Three bundles of sample lines enter a syringe pump through M16 cable glands, and this part holds the glands on the pump's deck, so that the lines stay in place when the cover is lifted off. Take y from the deck's front edge and height from its top. The glands sit at y 64, 126 and 183, height 15.5, and look out to the left; each has a 22 mm lock nut, across the flats, on the inside. The cover's inner face is 109.5 mm left of the deck's middle and must slide past freely; notches 24 mm wide, open at the cover's lower edge, let it pass the glands. Two M4 threads in the deck are 96 mm left of the middle, at y 95 and 155. Someone may tug at a bundle, and the deck gets wet with dilute acid. One per pump, 150 a year.

The glands need an upright face and the deck offers threads, so an angle does the job: aluminium 5052-H32 of 1.52 mm, laser-cut, bent once and powder-coated against the acid.

The outer face stands 1 mm inside the cover's, so that the cover slides past freely. A gap of 0.3 mm would be too little: two powder coats of about 0.08 mm would leave 0.14 mm of it, and a bend half a degree open leans the wall's top out by 0.29 mm. Of 1 mm, coats and lean together leave 0.55 mm. The cover hides the gap. The wall is 157 mm long and 33.5 mm high, 18 mm above the glands' axes, which gives the lock nuts a full seat. The holes are 16.3 mm for the M16 threads.

The foot points inward and is 21 mm wide, with 4.5 mm holes. Its two screws lie between the glands, where a key reaches them past the lock nuts. A tug on a bundle pulls the wall outward and presses the foot's bent edge onto the deck, while the screws hold the rest down.

CAD program (CadQuery, mm):

```python
"""Gland wall. It keeps the sample lines on the deck when the cover comes off.
x runs from the deck's middle, y backward from 7 in front of the deck's front edge, z up from 550.53 below the deck's top."""

import cadquery as cq


def grid(xs, ys):
    return [(x, y) for y in ys for x in xs]


GA16 = 1.52
IN_3_8 = 9.53
CLEAR = {3: 3.4, 4: 4.5, 5: 5.5, 6: 6.6, 8: 9, 10: 11}
GLAND_D = 16
PUMP_HALF = 111
DECK_Z = 541
DECK_TOP = DECK_Z + IN_3_8
GLAND_WALL_Y = (52, 209)
GLAND_WALL_HOLES = grid([-96], (102, 162))
GLANDS = grid((71, 133, 190), [566])
GLAND_WALL_X = GA16 + 1 - PUMP_HALF  # 1 inside the cover's inner face, for the coats and an open bend

# Bent sheet with an inside radius of one thickness
wall = (
    cq.Workplane("XZ", origin=(0, GLAND_WALL_Y[1], 0))
    .moveTo(GLAND_WALL_X, GLANDS[0][1] + 18)
    .lineTo(GLAND_WALL_X, DECK_TOP + 2 * GA16)
    .tangentArcPoint((2 * GA16, -2 * GA16))
    .lineTo(GLAND_WALL_X + 21, DECK_TOP)
    .lineTo(GLAND_WALL_X + 21, DECK_TOP + GA16)
    .lineTo(GLAND_WALL_X + 2 * GA16, DECK_TOP + GA16)
    .tangentArcPoint((-GA16, GA16))
    .lineTo(GLAND_WALL_X + GA16, GLANDS[0][1] + 18)
    .close()
    .extrude(GLAND_WALL_Y[1] - GLAND_WALL_Y[0])
)

gland_holes = (
    cq.Workplane("YZ", origin=(GLAND_WALL_X, 0, 0))
    .pushPoints(GLANDS)
    .circle((GLAND_D + 0.3) / 2)
    .extrude(GA16)
)
deck_holes = (
    cq.Workplane("XY", origin=(0, 0, DECK_TOP))
    .pushPoints(GLAND_WALL_HOLES)
    .circle(CLEAR[4] / 2)
    .extrude(GA16)
)

result = wall.cut(gland_holes).cut(deck_holes)
```
